One shaft joins the worm wheel and the two 110 mm roller arms that swing 130° to draw a circuit breaker into its cell; 400 a year. Along x from the truck's middle, it turns in 25 mm bronze bores between 359 and 377.5 on both sides, and carries an arm from 378 to 390 outside each with a 6 mm cross pin at ±384, the wheel with an 8 mm pin at −323 and a locking sector with a 6 mm pin at −163; counted upward from the rearward arms, the sector's pin lies at 43.7° and the others at 90°. The wheel brings an estimated 60 N m, half for each arm, a bulkhead lies 50 mm ahead of the axis and pole casings 35 mm behind it, and the shaft is pushed in from the right through wheel and sector.

Both arms must move together, although the wheel sits near the left one. The right arm's 30 N m travels 707 mm along the shaft. At 25 mm diameter the twist is 30,000 × 707 / (80,000 × 38,000) = 0.007 rad, so that roller lags by 0.8 mm. A 16 mm shaft would let it lag by 4.5 mm and pull the truck askew.

The diameter is the same from end to end, because a shoulder would not pass through wheel, sector and bushes. Bright C45 bar is faced to 792 mm, cross drilled, centreless ground to 24.92 mm and zinc plated 0.01 mm thick, which brings it to 24.94 mm. That leaves 0.06 mm to run in the bushes.

The wheel's pin is the heaviest, at 8 mm, since it passes the whole torque: 60 / 0.025 = 2.4 kN on each side. The sector's hole is turned 46° from the rest, as its notches require. The ends stand 6 mm out of the arms.

CAD program (build123d, mm):

```python
"""Racking shaft."""

from math import atan2, cos, degrees, radians, sin
from build123d import *

def polar(r, angle):
    return Vector(r * cos(radians(angle)), r * sin(radians(angle)))


def heading(v):
    return degrees(atan2(v.Y, v.X))


O = Vector(0, 0)
RIGHT = (1, 0, 0)
REAR = (0, 1, 0)
UP = (0, 0, 1)
SIDES = (-1, 1)
PLAY = 0.5  # side play of levers and links
RUN = 0.06  # taken off a pin or shaft that runs in its bore
EDGE = 0.5  # chamfer of turned edges and lead-in of bores
THROUGH = (-1000, 1000)  # the span of a through cut
HUB_PIN = 6
HEAVY_PIN = 8
PORT_X = -344
PORT_Z = 402
RACK_MODULE = 3
WHEEL_TEETH = 28
WORM_D = 36
RACK = Vector(435, PORT_Z + (WORM_D + RACK_MODULE * WHEEL_TEETH) / 2)
RACK_SHAFT_D = 25
RACK_START = -25
RACK_ARM_X = 378
RACK_ARM_T = 12
RACK_STUB = 6
LOCK = Vector(110, 290)
POSITION_X = -155
POSITION_PIN = LOCK + polar(60, 97)
POSITION_BAR_T = 5
POSITION_ANGLE, POSITION_LINK_X = heading(RACK - POSITION_PIN), POSITION_X - PLAY - POSITION_BAR_T / 2
POSITION_BAR_X = POSITION_LINK_X - POSITION_BAR_T
WHEEL_PIN = 21


def outline(*corners):
    """A polygon; a third number at a corner is its radius."""
    corners = [(*c, 0)[:3] for c in corners]
    if sum(a[0] * b[1] - a[1] * b[0] for a, b in zip(corners, corners[1:] + corners[:1])) < 0:
        corners.reverse()
    with BuildSketch() as sketch:
        Polygon(*[c[:2] for c in corners], align=None)
        for u, v, r in corners:
            if r:
                fillet(sketch.vertices().sort_by_distance((u, v, 0))[0], r)
    return sketch.sketch


def circles(d, *places):
    with BuildSketch() as sketch:
        with Locations(*[Vector(p) for p in places or [O]]):
            Circle(d / 2)
    return sketch.sketch


ACROSS = {"x": (Plane.YZ, Vector(RIGHT)), "y": (Plane.XZ, Vector(REAR)), "z": (Plane.XY, Vector(UP))}


def pad(axis, sketch, start, end, mode=Mode.ADD):
    plane, way = ACROSS[axis]
    extrude(sketch.moved(Pos(way * min(start, end)) * plane.location), abs(end - start), dir=way, mode=mode)


def cut(axis, sketch, start=THROUGH[0], end=THROUGH[1]):
    pad(axis, sketch, start, end, Mode.SUBTRACT)


def drill(axis, d, *places, span=THROUGH):
    cut(axis, circles(d, *places), *span)


def turn(axis, *profile, at=(0, 0, 0), mode=Mode.ADD):
    """Revolves corners (radius, place along the axis) about that axis through at."""
    way, out = ACROSS[axis][1], Vector(REAR if axis == "x" else RIGHT)
    revolve(outline(*profile).moved(Plane(at, x_dir=out, z_dir=out.cross(way)).location), Axis(at, way), mode=mode)


def steps(*rounds):
    """The profile of a stepped shaft from (diameter, start, end) of each step."""
    return [(0, rounds[0][1]), *[(d / 2, h) for d, a, b in rounds for h in (a, b)], (0, rounds[-1][2])]


def shaft(*rounds, edges=(EDGE, EDGE)):
    """The same with chamfered ends."""
    first, (a, start), *middle, (b, end), last = steps(*rounds)
    return [first, (a - edges[0], start), (a, start + edges[0]), *middle, (b, end - edges[1]), (b - edges[1], end), last]


def bar(d, start, end, edge=1):
    return shaft((d, start, end), edges=(edge, edge))


def cross_hole(d, x, angle):
    """A pin hole through a shaft along x, square to an arm at that angle."""
    with Locations(Pos(x, 0, 0) * Rot(angle, 0, 0)):
        Cylinder(d / 2, 70, mode=Mode.SUBTRACT)


end = RACK_ARM_X + RACK_ARM_T
with BuildPart() as part:
    turn("x", *bar(RACK_SHAFT_D - RUN, -end - RACK_STUB, end + RACK_STUB))
    drill("z", HUB_PIN, *[(s * (end - RACK_ARM_T / 2), 0) for s in SIDES])
    drill("z", HEAVY_PIN, (PORT_X + WHEEL_PIN, 0))
    cross_hole(HUB_PIN, POSITION_BAR_X, POSITION_ANGLE + 90 - RACK_START)

result = part.part
```
